A small housing is wanted for the trim board of a torque transducer, open outward so that the board can be reached in service; 100 a year, in oil mist and splashing water. Its seat, the datum, is a steel flat 45.6 wide with a 10 mm wire hole in the centre and two M4 threads, 5 deep, 11 to either side. The seal there is a 30 × 2 O-ring. The housing stands between two flanges 50 apart, centred on the hole, and may be 41 long outward from the seat. A flat gasket and a lid close it, with four M3 screws on a 42 × 32 rectangle (42 along the flat's width) that enter about 5. The board is 34 × 28 and 1 thick, lies flat, has a wire eye in its centre and is held by two M3 × 6 screws 20 apart, at right angles to the flat's width.

A length of 50 × 40 aluminium flat bar already has the outline, with 5 mm to each flange. It is faced to 40 mm, milled from both ends and anodised, with no welds to leak.

The pocket is 42 × 32 and 20 mm deep, which leaves 4 mm walls and a 20 mm floor. The lid's screws stand on the corners of that rectangle, so the pocket's corners are rounded to 8 mm. That leaves 1.8 mm of metal beside each M3 thread; a 4 mm radius would leave almost none.

In the floor, the two M4 heads sit in counterbores 5 mm deep. The heads are 4 mm high, so the board lies flat above them. Both screws pass inside the O-ring, whose groove is 32 mm in mean diameter and 1.6 deep for a 20% squeeze, so their holes need no seal of their own. All M3 threads are blind, 7 mm deep, and open no path for water.

CAD program (OpenSCAD, mm):

```openscad
// Junction box.

$fn = 96;

MOUTH = 0.3;
CARBIDE_POINT = 140;
GLAND_H = 1.6;
GLAND_W = 2.8;
DUCT_D = 10;
BOX_W = 50;
BOX_H = 40;
BOX_L = 40;
BOX_WALL = 4;
FLOOR_T = 20;
POCKET_R = 8;
BOX_SEAL_D = 32;
BOX_SCREW_PITCH = 22;
BOX_CLEAR = 4.5;
BOX_SINK_D = 8;
BOX_SINK = 5;
SMALL_SCREW_D = 3;
// blind M3 threads, for the lid and the board
SMALL_HOLE_DEPTH = 7;
SMALL_HOLE_DRILL = 2.5;
SMALL_HOLE_DRILL_DEPTH = 8.5;
BOARD_SCREW_PITCH = 20;
POCKET_W = BOX_W - 2 * BOX_WALL;
POCKET_H = BOX_H - 2 * BOX_WALL;
eps = 0.01;

// A tapped or reamed hole below z = 0, with its chamfer and the drilled hole under it.
module blind_hole(d, depth, drill, drill_depth, angle = CARBIDE_POINT) {
    point = drill / 2 / tan(angle / 2);
    rotate_extrude()
        polygon([
            [0, -drill_depth - point],
            [drill / 2, -drill_depth],
            [drill / 2, -depth],
            [d / 2, -depth],
            [d / 2, -MOUTH],
            [d / 2 + 2 * MOUTH, MOUTH],
            [0, MOUTH]
        ]);
}

module small_hole() {
    blind_hole(SMALL_SCREW_D, SMALL_HOLE_DEPTH, SMALL_HOLE_DRILL, SMALL_HOLE_DRILL_DEPTH);
}

module pocket() {
    translate([0, 0, FLOOR_T])
        linear_extrude(BOX_L)
            offset(r = POCKET_R)
                square([POCKET_W - 2 * POCKET_R, POCKET_H - 2 * POCKET_R], center = true);
}

module gland() {
    translate([0, 0, -eps])
        linear_extrude(GLAND_H + eps)
            difference() {
                circle(d = BOX_SEAL_D + GLAND_W);
                circle(d = BOX_SEAL_D - GLAND_W);
            }
}

module box_screw_hole() {
    translate([0, 0, -eps])
        cylinder(d = BOX_CLEAR, h = FLOOR_T + 2 * eps);
    translate([0, 0, FLOOR_T - BOX_SINK])
        cylinder(d = BOX_SINK_D, h = BOX_SINK + eps);
}

difference() {
    translate([-BOX_W / 2, -BOX_H / 2, 0])
        cube([BOX_W, BOX_H, BOX_L]);
    pocket();
    gland();
    translate([0, 0, -eps])
        cylinder(d = DUCT_D, h = FLOOR_T + 2 * eps);
    for (x = [-1, 1] * BOX_SCREW_PITCH / 2)
        translate([x, 0, 0])
            box_screw_hole();
    for (y = [-1, 1] * BOARD_SCREW_PITCH / 2)
        translate([0, y, FLOOR_T])
            small_hole();
    for (x = [-1, 1] * POCKET_W / 2, y = [-1, 1] * POCKET_H / 2)
        translate([x, y, BOX_L])
            small_hole();
}
```
